This is one of two side plates of a robot's forearm, on the side where the elbow turns freely in a 15 × 28 × 7 bearing that the plate holds. From the elbow's axis, along the arm and upwards: a gear box behind the plate starts at 335 mm, spans +52 to -32, and has M5 threads at 375, 410 and 480, each at +30 and -10; a channel along the top edge has M5 holes at 95, 160, 245 and 315, at +37; a tool bracket lies outside on the screws at 375 and 410; an encoder needs two M3 threads 18 either side of the axis along the arm, and cable clips M4 threads at (75, +2) and (150, +24). In the plate's plane, wrist parts sweep 58 mm round a point at 590, and ahead of it form a strip 72 wide and 138 long that folds up to 130° up or down from the arm's line; allow 120 N m of bending at 228, in rain, for 40 plates a year.

All the interfaces lie in one plane, so this is a flat plate: 6.35 mm 6061, laser-cut, with the bearing's seat bored afterwards to 27.99 for a press fit, because a laser edge isn't round enough.

The outline is a 52 mm radius round the elbow, a straight top edge along the channel, and an end that covers the box's last screws. It stops at 524, 8 mm short of the wrist's 58 mm sweep. Its corners are rounded off for the folded wrist: at 130° up, the strip's edge passes the upper one with 3 mm to spare.

An arch cuts the lower edge away between elbow and box, where nothing is fastened. It leaves a waist 44 deep at 228. There 120 N m gives 120,000 / (6.35 × 44² / 6) = 59 MPa, far below the alloy's yield.

Screws into the channel and at the box's end are countersunk. Those at 375 and 410 pass through plain holes, since their heads sit on the bracket.

The model, in build123d:

```python
"""Far forearm plate. The elbow's axis is at x = y = 0; x runs along the arm and y downwards, so heights change their sign here. The outside face is at z = -56.85."""

import math
from functools import cache
from build123d import *

CUT = Mode.SUBTRACT
UP = (0, 0, 1)
DOWN = (0, 0, -1)


def polar(radius, angle):
    return radius * math.cos(math.radians(angle)), radius * math.sin(math.radians(angle))


def ring(d, count, start=0):
    return [polar(d / 2, start + 360 * k / count) for k in range(count)]


def grid(xs, ys):
    return [(x, y) for x in xs for y in ys]


def shifted(points, dx, dy):
    return [(x + dx, y + dy) for x, y in points]


def at_z(z, points):
    return [(x, y, z) for x, y in points]


T6 = 6.35
CLEAR = {3: 3.4, 4: 4.5, 5: 5.5, 6: 6.6, 8: 9, 10: 11}
BEARINGS = {"6009": (45, 75, 16), "7004": (20, 42, 12), "3202": (15, 35, 16), "3000": (10, 26, 12), "6900": (10, 22, 6), "6902": (15, 28, 7),
            "6802": (15, 24, 5), "6804": (20, 32, 7), "6810": (50, 65, 7), "6814": (70, 90, 10), "6815": (75, 95, 10)}
SEATS = {number: round(outside - (0.02 if outside > 30 else 0.01), 2) for number, (_, outside, _) in BEARINGS.items()}  # N7; M7 for the small ones
ARM_HALF = 49
FORK_GAP = 1.5
FORE_HALF = ARM_HALF + FORK_GAP
TRUNK_D = 10
FORE_TOP = -52
FORE_BOTTOM = 32
MOUNT_SCREWS, NOSE_SCREWS, SPINE_SCREWS = grid((375, 410), (-30, 10)), grid((480,), (-30, 10)), grid((95, 160, 245, 315), (-37,))
ENCODER_SCREWS = ring(36, 2)
CLIP_REACH = 7
FORE_CLIPS = [(75, 10), (150, -12)]
MOUNT_Z = -FORE_HALF - T6


def traced(turns):
    """A face inside arcs (start, middle, end) and the straight lines between them."""
    edges = []
    for (start, middle, end), (following, _, _) in zip(turns, turns[1:] + turns[:1]):
        if middle is not None:
            edges.append(Edge.make_three_point_arc(start, middle, end))
        if (following - end).length > 1e-5:
            edges.append(Edge.make_line(end, following))
    face = Face(Wire(edges))
    return Sketch([face if face.normal_at().Z > 0 else -face])


def contacts(circles):
    """Where a cord, led anticlockwise round circles (x, y, r), meets each, and the angle that it wraps. A negative r is a hollow."""
    normals = []
    for (x0, y0, r0), (x1, y1, r1) in zip(circles, circles[1:] + circles[:1]):
        normals.append(math.degrees(math.atan2(y1 - y0, x1 - x0) - math.acos((r0 - r1) / math.hypot(x1 - x0, y1 - y0))))
    return [(normals[k - 1], (normals[k] - normals[k - 1]) % 360 - 360 * (c[2] < 0)) for k, c in enumerate(circles)]


def wrap(*circles, grow=0):
    circles = [(x, y, r + grow) for x, y, r in circles]
    return traced([[Vector(x, y) + Vector(*polar(r, start + f * sweep)) for f in (0, 0.5, 1)] for (x, y, r), (start, sweep) in zip(circles, contacts(circles))])


def slab(sketch, z0, z1, mode=Mode.ADD):
    """A sketch in x, y, extruded from z0 to z1."""
    extrude(Plane.XY.offset(z0) * sketch, z1 - z0, dir=UP, mode=mode)


def rods(d, points, way, length, mode=Mode.ADD):
    with Locations(*[Plane(p, z_dir=way) for p in points]):
        Cylinder(d / 2, length, align=(Align.CENTER, Align.CENTER, Align.MIN), mode=mode)


def holes(d, points, way, depth):
    rods(d, points, way, depth, CUT)


def cones(d, points, way, depth, angle=45):
    with Locations(*[Plane(p, z_dir=way) for p in points]):
        Cone(d / 2, d / 2 - depth * math.tan(math.radians(angle)), depth, align=(Align.CENTER, Align.CENTER, Align.MIN), mode=CUT)


def countersunk(m, points, way, depth):
    holes(CLEAR[m], points, way, depth)
    cones(2.24 * m + 0.1, points, way, (2.24 * m + 0.1 - CLEAR[m]) / 2)


def pivot_face(x, z, thick):
    """The seat of a far plate's bearing, and the encoder's threads."""
    holes(SEATS["6902"], [(x, 0, z)], DOWN, thick)
    holes(3, at_z(z, shifted(ENCODER_SCREWS, x, 0)), DOWN, thick)


def fore_plate_outline():
    return wrap((0, 0, -FORE_TOP), (489, FORE_TOP + 5, 5), (508, -12, 16), (508, 10, 16), (500, FORE_BOTTOM - 5, 5), (365, FORE_BOTTOM - 60, 60), (228, 162, -170))


@cache
def make_far_forearm_plate():
    with BuildPart() as part:
        slab(fore_plate_outline(), MOUNT_Z, -FORE_HALF)
        pivot_face(0, -FORE_HALF, T6)
        countersunk(5, at_z(MOUNT_Z, NOSE_SCREWS + SPINE_SCREWS), UP, T6)
        holes(CLEAR[5], at_z(MOUNT_Z, MOUNT_SCREWS), UP, T6)
        holes(4, at_z(MOUNT_Z, shifted(FORE_CLIPS, 0, -TRUNK_D / 2 - CLIP_REACH)), UP, T6)
    return part.part


result = make_far_forearm_plate()
```
